- Purpose: one of two lugs from which the actuator that tips a litter hopper hangs.
- Datum: axis of the housing's cross tube, a steel tube of 60.3 mm diameter.
- The actuator's pin is 11.8 mm thick, for 12 mm holes, and lies 80 mm behind the axis and 5 below it.
- The actuator's eye is 40 mm wide; the lugs stand 41 mm apart.
- The roof passes about 74 mm above the tube's axis.
- Load: at its 3,000 N peak the actuator pulls or pushes 1,500 N on each lug, along a line about 62 degrees below the horizontal toward the rear. It swings a few degrees as the hopper tips.
- Salt air and dust. 120 a year.

The actuator's line passes 69 mm from the tube's axis, so each lug must pass 1,500 × 0.069 = 103 Nm into the tube as well as the force. A tab on the tube's surface would put all of that on a short weld. I thread the lug over the tube instead, so that it can be welded all round.

The plate is 8 mm S235. The pin bears on it with 1,500 / (11.8 × 8) = 16 MPa, little enough for a slow joint. There are 12 mm of steel round the tube and 14 round the pin, joined by straight tangents. The tube's hole has 0.3 mm of play for threading on.

It is laser cut, and the pin hole is reamed in line with the second lug's so that the pin goes through both.

The model, in CadQuery:

```python
"""Hopper hanger.

x runs to the right, y forward, z up. The tube's axis lies at y = 490, z = 575, and the middle of the plate's thickness at x = 0.
"""

import math
import cadquery as cq

UPPER_TUBE, UPPER_TUBE_D = (490, 575), 60.3
HOPPER_TOP_PIN = (410, 570)
LUG_T = 8
PIN_D = 12


def on_circle(centre, radius, angle):
    """The point of a circle at this angle (radians)."""
    return (centre[0] + radius * math.cos(angle), centre[1] + radius * math.sin(angle))


centre = UPPER_TUBE
tube = UPPER_TUBE_D
pin = HOPPER_TOP_PIN
pin_d = PIN_D
t = LUG_T

# The outline is taut round the tube's boss and the pin's boss
tube_r = tube / 2 + 12
pin_r = pin_d / 2 + 14
along = math.atan2(pin[1] - centre[1], pin[0] - centre[0])
spread = math.acos((tube_r - pin_r) / math.dist(centre, pin))

lug = (
    cq.Workplane("YZ")
    .moveTo(*on_circle(centre, tube_r, along + spread))
    .lineTo(*on_circle(pin, pin_r, along + spread))
    .threePointArc(on_circle(pin, pin_r, along), on_circle(pin, pin_r, along - spread))
    .lineTo(*on_circle(centre, tube_r, along - spread))
    .threePointArc(
        on_circle(centre, tube_r, along + math.pi),
        on_circle(centre, tube_r, along + spread),
    )
    .close()
    .moveTo(*centre)
    .circle((tube + 0.3) / 2)
    .moveTo(*pin)
    .circle(pin_d / 2)
    .extrude(t / 2, both=True)
)

result = lug
```
